One light piece has to hold down several things inside a small drone's belly; 100,000 a year. Origin: craft centre, on the belly's inner floor; x toward the battery door.

- Posts, 2.8 mm across, at (±15.5, ±16), tops at 13.8 mm. A circuit board with holes there must lie at 14.8 mm. Screws are 1.4 mm.
- Cell, 25 mm wide, centred on y = 0, x = -15 to 28; top at 9.0 mm, and it may swell by 0.5 mm.
- Door pins at x = 29.5, y = -23.7 to -22.2 and 13.9 to 15.4; tops at 11.3 mm. Their pockets are open upward.
- A 7 mm cube switch at (0, -28), top at 7.0 mm, pushed from below with up to 10 N. Screw posts beside it at (±5.6, -28), and one at (26.9, -23.9), all end at 11.4 mm.

Wires must pass up to the board.

The points to hold are scattered and wires must pass between them, so I make an open frame instead of a lid. It is moulded ABS, 0.9 mm thick with bars 2.2 mm wide, its underside at 11.4 mm.

Four round bosses slip over the posts, rest on their tops and rise to 14.8 mm. The board lies on them, and one screw at each corner holds board and frame together.

Three cross bars have ribs down to 9.5 mm. They keep the cell down and leave it 0.5 mm to swell.

One long rail and a short finger end over the door's pins with 0.1 mm of play, so the pins can turn but can't rise.

Over the switch a bridge spans 11.2 mm between two screws, with a rib down to within 0.05 mm of the switch. At 10 N it sees 28 N mm. Its section, about 1.8 x 2.4 mm, then carries 16 MPa, which ABS bears easily.

The model, in FreeCAD:

```python
"""Bay roof. Heights count from the seam between the drone's two shells, 27.8 above the belly's inner floor."""

import math
import FreeCAD as App
import Part
from FreeCAD import Vector

SKIN = 0.9  # of the shells
WALL = 0.9
RIB_DRAFT = 0.6
PLAY = 0.1
CLEAR_D = 1.6
BOSS_D, WELL_BOSS_D = 2.8, 4.8
BELLY_DEPTH = 28.7
FLOOR = SKIN - BELLY_DEPTH
CELL_SIZE = (43, 25, 8.5)
CELL_RAIL = 0.5
GUIDE_HALF = CELL_SIZE[1] / 2 + 0.2
CELL_SWELL = 0.5
ROOF_BARS = (-9, 6, 20.5)
DOOR_AXIS = (29.5, -17.2)
DOOR_SIDES = (-22.2, 13.9)
DOOR_PIN_LONG = 1.5
HINGE_SCREW = (26.9, -23.9)
TRAY_FOOT, BOARD_FOOT, ROOF_W, ROOF_RIB = -16.4, -13, 2.2, 1.3
BOARD_HOLE = (15.5, 16)
SWITCH_Y = -28
SWITCH_SIZE = 7
BRIDGE_SCREW_X = 5.6
BRIDGE_BOSS_D = 3.8
BRIDGE_TOP = -14
BRIDGE_SCREWS = [(s * BRIDGE_SCREW_X, SWITCH_Y) for s in (-1, 1)]


def corners(x, y):
    return [(x, y), (-x, y), (-x, -y), (x, -y)]


def pillars(places, d, start, end, taper=RIB_DRAFT):
    """Round bosses, pegs or holes with draft: d across at their end, and wider toward their start."""
    height = end - start
    foot = d / 2 + height * math.tan(math.radians(taper))
    return [Part.makeCone(foot, d / 2, height, Vector(x, y, start)) for x, y in places]


def block(xs, ys, start, end, taper=RIB_DRAFT):
    """A rib or pad with draft: it spans xs and ys at its start, and narrows toward its end."""
    height = abs(end - start)
    inset = height * math.tan(math.radians(taper))
    x, y = (xs[1] - xs[0]) / 2, (ys[1] - ys[0]) / 2
    # a wedge narrows along its y, which is turned up or down here
    wedge = Part.makeWedge(-x, 0, -y, inset - y, inset - x, x, height, y, y - inset, x - inset)
    turn = App.Rotation(Vector(1, 0, 0), 90 if end > start else -90)
    wedge.Placement = App.Placement(Vector(sum(xs) / 2, sum(ys) / 2, start), turn)
    return wedge


def about(middle, size):
    return middle - size / 2, middle + size / 2


def plate(xs, ys):
    return Part.makeBox(xs[1] - xs[0], ys[1] - ys[0], WALL, Vector(xs[0], ys[0], TRAY_FOOT))


def disc(place, radius):
    return Part.makeCylinder(radius, WALL, Vector(*place, TRAY_FOOT))


def bar(start, end):
    """A bar of the bay's roof, between two points of its plan."""
    dx, dy = end[0] - start[0], end[1] - start[1]
    flat = plate((start[0], start[0] + math.hypot(dx, dy)), about(start[1], ROOF_W))
    return flat.rotated(Vector(*start, 0), Vector(0, 0, 1), math.degrees(math.atan2(dy, dx)))


top, cell_top, posts = TRAY_FOOT + WALL, FLOOR + CELL_RAIL + CELL_SIZE[2], corners(*BOARD_HOLE)
rail_y, end = DOOR_SIDES[1] + DOOR_PIN_LONG - ROOF_W / 2, DOOR_AXIS[0] + 0.8
rails = {-1: (-BOARD_HOLE[0], ROOF_BARS[-1] + ROOF_W / 2), 1: (-BOARD_HOLE[0], end)}

roof = [plate(xs, about(hand * rail_y, ROOF_W)) for hand, xs in rails.items()]
roof += [disc(place, WELL_BOSS_D / 2 + 0.1) for place in posts]
roof += [plate(about(x, ROOF_W), (-rail_y, rail_y)) for x in ROOF_BARS]
for start, stop in ((posts[2], BRIDGE_SCREWS[0]), BRIDGE_SCREWS, (posts[3], HINGE_SCREW)):
    roof.append(bar(start, stop))
roof.append(plate((HINGE_SCREW[0], end), about(DOOR_SIDES[0] - 0.1 - ROOF_W / 2, ROOF_W)))  # a finger over the door's front pin
roof += [disc(place, BRIDGE_BOSS_D / 2 + 0.1) for place in BRIDGE_SCREWS]
roof.append(disc(HINGE_SCREW, BOSS_D / 2 + 0.2))
tray = roof[0].multiFuse(roof[1:]).removeSplitter()

ribs = pillars(posts, WELL_BOSS_D, top, BOARD_FOOT)
ribs.append(block(rails[1], about(rail_y - 0.4, ROOF_RIB), top, BOARD_FOOT - 0.9))  # stiffens the rail over the door's rear pin
for x in ROOF_BARS:
    ribs.append(block(about(x, ROOF_RIB), about(0, 2 * GUIDE_HALF - 8), TRAY_FOOT, cell_top + CELL_SWELL, 3))
ribs += pillars(BRIDGE_SCREWS, BRIDGE_BOSS_D, top, BRIDGE_TOP)  # the bridge over the switch takes the finger's force
ribs.append(block(about(0, 2 * BRIDGE_SCREW_X), about(SWITCH_Y, ROOF_RIB + 0.5), top, BRIDGE_TOP))
ribs.append(block(about(0, SWITCH_SIZE), about(SWITCH_Y, ROOF_RIB), TRAY_FOOT, FLOOR + SWITCH_SIZE + 0.05))
tray = tray.multiFuse(ribs).removeSplitter()

for hole in pillars(posts, BOSS_D + PLAY, TRAY_FOOT, BOARD_FOOT - 1, 3):
    tray = tray.cut(hole)
for x, y in [*posts, *BRIDGE_SCREWS, HINGE_SCREW]:
    tray = tray.cut(Part.makeCylinder(CLEAR_D / 2, BOARD_FOOT - TRAY_FOOT, Vector(x, y, TRAY_FOOT)))

result = tray.removeSplitter()
Part.show(result)
```
